Vacuum holds the photomask on its holder in our aligner, and the same supply holds the wafer. Small masks do not cover the holder's vacuum groove, so it then stays open. I need a hose nipple that also limits this leak, or the wafer comes loose.

The holder is a disc of 94 mm diameter with a 4 mm thick rim. A 2.05 mm hole enters the rim 2 mm below the top face and runs 14 mm inward to the groove. A fixed cover lies 2.2 mm below the hole's axis, and the holder moves 2 mm each way above it. The hose is polyurethane, 4 mm outside and 2.5 mm inside.

The vacuum is 85 kPa below ambient. The supply is estimated at 5 l/min, and the open groove may take half of that. The only load is a light pull from the hose. Yearly need: 40.

The leak limit sets the bore. Air enters a small hole at no more than about 200 m/s, so 0.5 mm passes at most 0.196 mm² × 200 m/s = 39 cm³/s, or 2.4 l/min. That is just inside the allowed 2.5.

A 0.5 mm hole through all 13 mm of the nipple would be 26 diameters deep. So a 1.2 mm hole is drilled from the hose end, and only about 3.5 mm of fine bore remains, drilled from the other end. The piece is turned from stainless steel 303, which machines cleanly at this size and does not rust in moist air.

The shank is 2 mm across and 5 mm long, to be cemented into the 2.05 mm hole. Its shoulder stops at the rim. The hose spigot is 3 mm, so it stretches the 2.5 mm hose by 0.5 mm and grips it. Stretched, the hose is about 4.3 mm across and just clears the cover. The last 2 mm taper to 2.3 mm, so the hose starts easily.

CAD program (CadQuery, mm):

```python
"""Mask nipple. A shank that is cemented into the holder, and a spigot over which the tube of 2.5 bore is stretched."""

import cadquery as cq

BARB_D = 3
NIPPLE_L = 13
NIPPLE_BORE = 0.5
NIPPLE_SHANK, NIPPLE_THROAT, NIPPLE_WAY = 5, 3.8, 1.2


def drilled(d, end, mouth):
    """A hole that goes down from its mouth, and ends in the point of the drill."""
    return turned((0, end - 0.3 * d), (d, end), (d, mouth), (0, mouth))


def turned(*profile):
    """Revolves a closed profile of (diameter, z) about the z axis."""
    return (
        cq.Workplane("XZ")
        .polyline([(d / 2, z) for d, z in profile])
        .close()
        .revolve(360, (0, 0, 0), (0, 1, 0))
    )


piece = (
    turned((0, 0), (2, 0), (2, NIPPLE_SHANK), (BARB_D, NIPPLE_SHANK), (BARB_D, NIPPLE_L - 2), (2.3, NIPPLE_L), (0, NIPPLE_L))
    .cut(drilled(NIPPLE_WAY, NIPPLE_THROAT, NIPPLE_L))
    .cut(cq.Workplane("XY").circle(NIPPLE_BORE / 2).extrude(NIPPLE_THROAT))
)

result = piece
```
